The lift handle of our laboratory evaporator is a hollow plastic shell that reaches 205 mm forward from an aluminium column. Inside its root we want a bracket that takes the load into the column. Assume somebody leans on the far end with 100 N, downwards.

Datum: the column's front face and its lower M5 thread.

- Column: M5 threads at 0 and 45 mm height, through a 5 mm wall. An 11 mm cable hole at 32 mm height, on the same line. The cable gets a snap-in bush for a 10 mm hole, which is pushed in from inside the column and grips 12 mm, wall and bracket together.
- Shell: starts 7 mm ahead of the column with a flat foot, 57 mm high (from -6 to 51 mm height) and 32 wide, which covers whatever lies behind it. The room inside is 22 mm wide and runs from 7 to 39 mm height. Two 2.9 mm screws cross it from side to side, 19 and 47 mm ahead, at 17 mm height.

It stays dry, apart from an occasional wipe with ethanol around the edge. Please plan for 300 a year.

Plastic alone would have to hang on two screws at its root, so an aluminium tang runs into the shell and a plate spreads the load on the column. Both are milled in one piece from 6061-T6 and anodised black.

The tang is 14 mm high and 8 thick, standing upright because the load is downward. At its root it sees 100 x 198 / (8 x 14² / 6) = 76 MPa, less than a third of what the alloy bears before it yields. Laid flat it would see 133 MPa. It ends 54 mm from the column, just past the second cross screw; the two are 28 mm apart and take the shell's moment as a couple.

The plate is 7 mm thick, 32 wide and 59 high. Its lower edge is 52 mm below the upper screw, which therefore pulls with about 100 x 205 / 52 = 394 N. Both M5 heads are countersunk, since the shell's foot lies flat over them.

The tang sits low in the shell, and the 10 mm cable hole passes above it.

The part in OpenSCAD (millimetres):

```openscad
// Handle mount. x runs forward from the column's front face, y up and z across.
// The lower M5 thread, from which the brief counts heights, lies at y = 242.

$fn = 96;
eps = 0.01;

MOUNT_T = 7;
MOUNT_W = 32;
MOUNT_Z = [235, 294];
MOUNT_SCREWS = [242, 287];
MOUNT_CABLE = 274;
CABLE_HOLE = 10;
TANG_L = 54;
TANG_T = 8;
TANG_H = 14;
TANG_Z = 259;
TANG_SCREWS = [[19, TANG_Z], [47, TANG_Z]];

module block(xs, ys, zs) {
    translate([xs[0], ys[0], zs[0]])
        cube([xs[1] - xs[0], ys[1] - ys[0], zs[1] - zs[0]]);
}

// A drill along -z from the origin, with an optional 90 degree countersink.
module drill(d, depth, sink = 0) {
    translate([0, 0, -depth])
        cylinder(d = d, h = depth + eps);
    if (sink > 0)
        rotate_extrude()
            polygon([
                [0, eps],
                [sink / 2, eps],
                [sink / 2, 0],
                [d / 2, (d - sink) / 2],
                [0, (d - sink) / 2]
            ]);
}

module mount() {
    difference() {
        union() {
            block([0, MOUNT_T], MOUNT_Z, [-MOUNT_W / 2, MOUNT_W / 2]);
            block([MOUNT_T - eps, TANG_L],
                  [TANG_Z - TANG_H / 2, TANG_Z + TANG_H / 2],
                  [-TANG_T / 2, TANG_T / 2]);
        }
        for (p = TANG_SCREWS)
            translate(p)
                cylinder(r = 1.55, h = TANG_T + 2, center = true);
        for (z = MOUNT_SCREWS)
            translate([MOUNT_T, z, 0])
                rotate([0, 90, 0])
                    drill(5.5, 8, sink = 11.2);
        translate([MOUNT_T, MOUNT_CABLE, 0])
            rotate([0, 90, 0])
                drill(CABLE_HOLE, 8);
    }
}

mount();
```
